The engraver's spindle sits in a smooth stainless barrel, 22 mm in diameter, that slides into its block from below with 0.03 mm of play. A shoulder on the barrel takes the upward thrust. What is missing is the hand-operated lock that keeps it from dropping, and from turning when somebody twists the depth ring on its end with 0.3 N m.

Work from the front, at right angles to the barrel. From the barrel's axis, its surface is at 11 mm, the front of the aluminium block at 20 mm and the outside of the sheet cover at 21 mm. The cover has a cut-out 16.5 mm wide there. The wall between may be drilled or threaded up to 6 mm. Another hand knob, 13 mm across, sits 26.5 mm to the right. In front there is 20 mm of free room.

Staff must work it without tools, and it must still come out after years of use. 400 a year.

The simplest lock is a thumb screw that presses on the barrel. It is turned and knurled in one piece from free-cutting brass and left bright.

The thread is M4. Fingers manage about 0.3 N m on a 13 mm head, which gives 0.3 / (0.2 x 0.004) = 375 N. At a friction of 0.15 on an 11 mm radius that holds 0.6 N m, twice what the depth ring asks.

The point is turned down to 3 mm over the first 2 mm, with a bevelled tip. That is less than the thread's core, so a tip that spreads in use does not jam the screw on its way out.

A burr on the barrel is another matter: it jams the barrel in its bore, where there is only 0.03 mm of play. A steel tip that turns on the stainless surface under 375 N can raise such a burr over the years. Brass is softer than the barrel, so the tip wears instead. The M4 thread carries 375 / 8.78 = 43 N/mm², which brass bears easily.

From tip to head the stud is 11 mm long. When it bears on the barrel, the head's underside lies 22 mm from the axis, 1 mm in front of the cover, so the head never bottoms before the tip. The head is 8 mm long, and at 13 mm it also passes the cover's cut-out.

The part in build123d (millimetres):

```python
"""Spindle lock. Heights count from the tip, which bears on the barrel 11 mm from its axis, forward to the head."""

from build123d import *

SPINDLE_LOCK_STUD = 11


def outline(corners, mode=Mode.ADD):
    """A polygon in the open sketch; a third number rounds that corner."""
    with BuildSketch() as shape:
        Polygon(*[c[:2] for c in corners], align=None)
        for x, y, radius in (c for c in corners if len(c) > 2):
            fillet(shape.vertices().sort_by_distance((x, y, 0))[0], radius)
    add(shape.sketch, mode=mode)


def turned(profile, places=(Location(),), mode=Mode.ADD):
    """Revolves corners (diameter, height) about z, at each place."""
    with BuildPart() as solid:
        with BuildSketch(Plane.XZ):
            outline([(c[0] / 2, *c[1:]) for c in profile])
        revolve(axis=Axis.Z)
    with Locations(*places):
        add(solid.part, mode=mode)


LOCK_TIP, LOCK_CONE = 3, 0.5
stud = SPINDLE_LOCK_STUD

with BuildPart() as knob:  # M4 with a dog point, of brass to spare the barrel
    turned([(0, 0), (LOCK_TIP - 2 * LOCK_CONE, 0), (LOCK_TIP, LOCK_CONE), (LOCK_TIP, 2), (4, 2.5), (4, stud), (13, stud), (13, stud + 7), (11, stud + 8), (0, stud + 8)])

result = knob.part
```
